A greased bearing pivot in a robot's levelling linkage is open on its outer side. It needs a lid that keeps grease in and dust and splashes out, and comes off when the bearings are renewed.

- Datum: the eye's outer face, about 75 mm across.
- Bore in the eye: 52 mm.
- Four M4 threads on a 63 mm circle.
- Inside, a clamping washer 34 mm across turns with the pin and ends 1.5 mm below the datum.
- The bearing's outer ring lies 10.7 mm below the datum and must not be pushed.
- No load.
- Number needed: 1,200 a year.

The lid should centre itself and touch nothing that turns. It is a disc 75 mm across and 4 mm thick, with a hollow spigot 51.9 mm across that enters the 52 mm bore.

The spigot is 6.5 mm deep, so it ends 4 mm short of the outer ring. Its wall is only 4 mm thick, which leaves 43.9 mm inside for the 34 mm washer; the disc's flat inner face clears the washer by 1.5 mm.

Four countersunk holes take M4 screws. Their heads go 2.5 mm into the 4 mm disc, so nothing stands out to catch sacks or dirt. There is no gasket; the lid is bedded in flange sealant.

Disc, spigot and chamfers are turned from C45 bar in one go. The holes are drilled in a jig, and the part is blackened.

The model, in FreeCAD:

```python
"""Rod cap."""

import math
import FreeCAD as App
import Part
from FreeCAD import Vector

LEAD_IN = 0.8
SLIP = 0.03

THREAD = 4
CLEAR = 4.5  # clearance hole
SUNK_HEAD = 2.24  # ISO 10642 head, in thread diameters


def polar(r, angle):
    return r * math.cos(math.radians(angle)), r * math.sin(math.radians(angle))


def ring(d, count, start=0):
    return [polar(d / 2, start + 360 * k / count) for k in range(count)]


def turned(profile):
    """The body that a profile of (radius, z) corners sweeps about z."""
    corners = [Vector(r, 0, z) for r, z in profile]
    face = Part.Face(Part.makePolygon(corners + corners[:1]))
    return face.revolve(Vector(0, 0, 0), Vector(0, 0, 1), 360)


def bevelled(*points):
    """The corners (radius, z) of a turned profile; one given as (radius, z, chamfer) is cut off."""
    profile = []
    for k, (r, z, *size) in enumerate(points):
        for near in (points[k - 1], points[(k + 1) % len(points)]) if size else ():
            share = size[0] / math.dist((r, z), near[:2])
            profile.append((r + (near[0] - r) * share, z + (near[1] - z) * share))
        profile += [] if size else [(r, z)]
    return profile


BEARING_OUTSIDE = 52  # 30205
CAP_SCREWS = ring(63, 4, 45)
CAP_SPIGOT, CAP_RIM = 6.5, 4
CAP_D, CAP_THICK = 75, 4

r = BEARING_OUTSIDE / 2 - 2 * SLIP
cap = turned(bevelled((0, 0), (r - CAP_RIM, 0), (r - CAP_RIM, -CAP_SPIGOT), (r, -CAP_SPIGOT, 0.5), (r, 0),
                      (CAP_D / 2, 0, 0.3), (CAP_D / 2, CAP_THICK, LEAD_IN), (0, CAP_THICK)))

rim = SUNK_HEAD * THREAD / 2
depth = CAP_THICK + 0.5
hole = turned([(0, 0), (rim, 0), (CLEAR / 2, CLEAR / 2 - rim), (CLEAR / 2, -depth), (0, -depth)])

result = cap.cut([hole.translated(Vector(x, y, CAP_THICK)) for x, y in CAP_SCREWS])
Part.show(result)
```
